The wheel centre of a classroom balancing robot, 4,000 a year. Datum: the tyre's middle plane on the axle, outward positive.

It is driven by a metal hexagon, 12 mm across flats and 7.5 mm long, whose end face is at −1.25 and has an M4 thread 4.5 mm deep. The wheel screw is M4 × 6 with a head of 8 × 3.1 mm.

The tyre is hollow rubber, 26.5 mm wide. Its two beads bore 46.6 mm, are 1.75 mm thick and lie from 10.3 to 12.05 mm either side of the middle; beyond them, recesses 50.6 mm across run out to the tyre's faces. They must grip against 0.2 N m and not creep inward. A foam ring, 16 mm wide with a 47 mm bore, fills the tyre.

A leaning hand puts 55 N on the wheel; a knock pushes its edge inward with 50 N. Pupils see this part first, so it should look good.

Spokes, socket and tyre seat in one piece, in thousands, point to moulding. ABS is tough and takes lacquer well.

The barrel is 48.6 mm across, which stretches the beads by 4%. Each bead sits between a 52 mm lip and a rib 1 mm high that stops it creeping inward. These are undercuts, so two slides form the outside. The bore has 1° of draft both ways from a parting line under the spokes.

Twelve spokes, 2.5 mm wide, dip from near the outer face to a hub close to the middle plane, where the hexagon ends. Under the knock the stiff barrel spreads the load. I reckon a quarter of it on the worst spoke: 12.5 × 14.7 / 6 mm³ = 31 MPa. ABS yields near 40 MPa, so this gets a test.

The hexagon socket is 5.5 mm deep with 0.15 mm of play. The screw clamps a 2 mm floor, and its head sits in a well.

The model, in CadQuery:

```python
"""Rim."""

import math
import cadquery as cq


def lean(height, angle):
    return height * math.tan(math.radians(angle))


CLEAR = {2: 2.2, 2.5: 2.7, 3: 3.4, 4: 4.3}  # clearance holes
TYRE_W = 26.5
TYRE_INSIDE_Z = 10.3
LIP_R, LIP_T, LIP_RISE = 26, 1.2, 0.15  # the rise is the draft of the lip's back
BARREL_R, BARREL_BORE_R = 24.3, 22.5
BEAD_RIB_H, BEAD_RIB_W = 1, 1.2
SPOKES, SPOKE_W, SPOKE_FILLET = 12, 2.5, 1.2
HUB_RING_R, HUB_RING_Z, SCREW_WELL_R = 7.5, 3, 4.5
SPOKE_KNEE_R, SPOKE_TOP_Z = 15.5, 11.4  # each spoke runs level from the rim to its knee, then dips to the hub
SPOKE_UNDER_HUB_Z, SPOKE_UNDER_KNEE_R, SPOKE_UNDER_RIM_Z = -2.5, 17.5, 6.5
HUB_R, HUB_T, SOCKET_DEPTH, SOCKET_PLAY = 8.8, 2, 5.5, 0.15
RIM_DRAFT, RIM_FILLET = 1, 0.5
WHEEL_X = 87.25
FACE_X = 59
COUPLER_Z = 9
COUPLER_L = 18
COUPLER_AF = 12  # 12 mm wheel hexagon
SOCKET_FLOOR_Z = FACE_X + COUPLER_Z + COUPLER_L - WHEEL_X


def turned(points):
    """The solid whose half section has these corners (radius, z)."""
    return cq.Workplane("XZ").polyline(points).close().revolve(360, (0, 0, 0), (0, 1, 0))


def barrel_outside():
    """The rim's outside from its middle to one face: the rib that keeps the bead, the bead's seat and the lip."""
    side, rib = TYRE_W / 2, TYRE_INSIDE_Z - 0.1
    return [(BARREL_R, rib - BEAD_RIB_W - 0.2), (BARREL_R + BEAD_RIB_H, rib - BEAD_RIB_W), (BARREL_R + BEAD_RIB_H, rib - 0.1), (BARREL_R, rib),
            (BARREL_R, side - LIP_T), (LIP_R, side - LIP_T + LIP_RISE), (LIP_R, side - 0.3), (LIP_R - 0.3, side)]


SPOKE_UNDERSIDE = [(BARREL_BORE_R, SPOKE_UNDER_RIM_Z), (SPOKE_UNDER_KNEE_R, SPOKE_UNDER_RIM_Z), (HUB_R, SPOKE_UNDER_HUB_Z)]


def hexagon_socket():
    mouth, half = SOCKET_FLOOR_Z - SOCKET_DEPTH, (COUPLER_AF + SOCKET_PLAY) / 2
    sections = [
        cq.Workplane("XY", origin=(0, 0, z)).polygon(6, 2 * (half + wider) / math.cos(math.pi / 6)).val()
        for z, wider in ((SOCKET_FLOOR_Z, 0), (mouth + 0.4, lean(SOCKET_DEPTH, RIM_DRAFT / 2)), (mouth, 0.4))  # with a lead-in
    ]
    return cq.Workplane(obj=cq.Solid.makeLoft(sections, True))


side, hub_face, mouth = TYRE_W / 2, SOCKET_FLOOR_Z + HUB_T, SOCKET_FLOOR_Z - SOCKET_DEPTH
bore = lambda z: BARREL_BORE_R + lean(abs(z - SPOKE_UNDER_RIM_Z), RIM_DRAFT)
hub = lambda z: HUB_R - lean(abs(z - SPOKE_UNDER_HUB_Z), RIM_DRAFT)
inner, outer = HUB_RING_R - 1, BARREL_BORE_R + 0.6


def spoke_outline(z, wider):
    """The plan of the spoke on +x at height z, grown by wider all round."""
    start, flare, end = inner - 0.5 - wider, outer - 0.4 - wider, outer + 1.6 + wider
    half, flare_half = SPOKE_W / 2 + wider, 1.3 * SPOKE_W + wider
    r = SPOKE_FILLET - wider
    return (
        cq.Workplane("XY", origin=(0, 0, z))
        .moveTo(start, -half)
        .lineTo(flare - r, -half)
        .tangentArcPoint((flare, -half - r), relative=False)  # each spoke flares into the barrel
        .lineTo(flare, -flare_half)
        .lineTo(end, -flare_half)
        .lineTo(end, flare_half)
        .lineTo(flare, flare_half)
        .lineTo(flare, half + r)
        .tangentArcPoint((flare - r, half), relative=False)
        .lineTo(start, half)
        .close()
        .val()
    )


# their dish
dish = (
    cq.Workplane("XZ")
    .moveTo(SPOKE_KNEE_R, SPOKE_TOP_Z)
    .sagittaArc((HUB_RING_R - 0.3, HUB_RING_Z - 0.4), 0.9)
    .lineTo(inner, hub_face - 1)
    .lineTo(HUB_R - 0.8, hub_face - 1)
    .lineTo(HUB_R - 0.8, SPOKE_UNDER_HUB_Z)
    .lineTo(*SPOKE_UNDERSIDE[2])
    .lineTo(*SPOKE_UNDERSIDE[1])
    .lineTo(outer, SPOKE_UNDER_RIM_Z)
    .lineTo(outer, SPOKE_TOP_Z)
    .close()
    .revolve(360, (0, 0, 0), (0, 1, 0))
    .rotate((0, 0, 0), (0, 0, 1), 180)  # keeps the seam away from the spoke
)
spoke = cq.Workplane(
    obj=cq.Solid.makeLoft([spoke_outline(side, 0), spoke_outline(mouth, lean(side - mouth, 0.6))], True)
).intersect(dish)

outside = barrel_outside()
rim = (
    turned([(r, -z) for r, z in reversed(outside)] + outside
           + [(bore(side) + 0.6, side), (bore(side - 0.8), side - 0.8), (BARREL_BORE_R, SPOKE_UNDER_RIM_Z),
              (bore(0.8 - side), 0.8 - side), (bore(-side) + 0.6, -side)])
    .edges("%CIRCLE")
    .filter(lambda e: abs(e.radius() - BARREL_R) < 0.01)
    .fillet(RIM_FILLET)  # the roots of lips and ribs
)
hub_body = turned([(0, mouth), (hub(mouth), mouth), (HUB_R, SPOKE_UNDER_HUB_Z), (hub(hub_face), hub_face), (HUB_RING_R, hub_face), (HUB_RING_R - 0.2, HUB_RING_Z),
                   (SCREW_WELL_R + 0.3, HUB_RING_Z), (SCREW_WELL_R, hub_face), (0, hub_face)])
for i in range(SPOKES):
    hub_body = hub_body.union(spoke.rotate((0, 0, 0), (0, 0, 1), i * 360 / SPOKES))
rim = (
    rim.union(hub_body)
    .cut(hexagon_socket())
    .cut(cq.Workplane("XY").circle(CLEAR[4] / 2).extrude(TYRE_W / 2, both=True))
)

result = rim
```
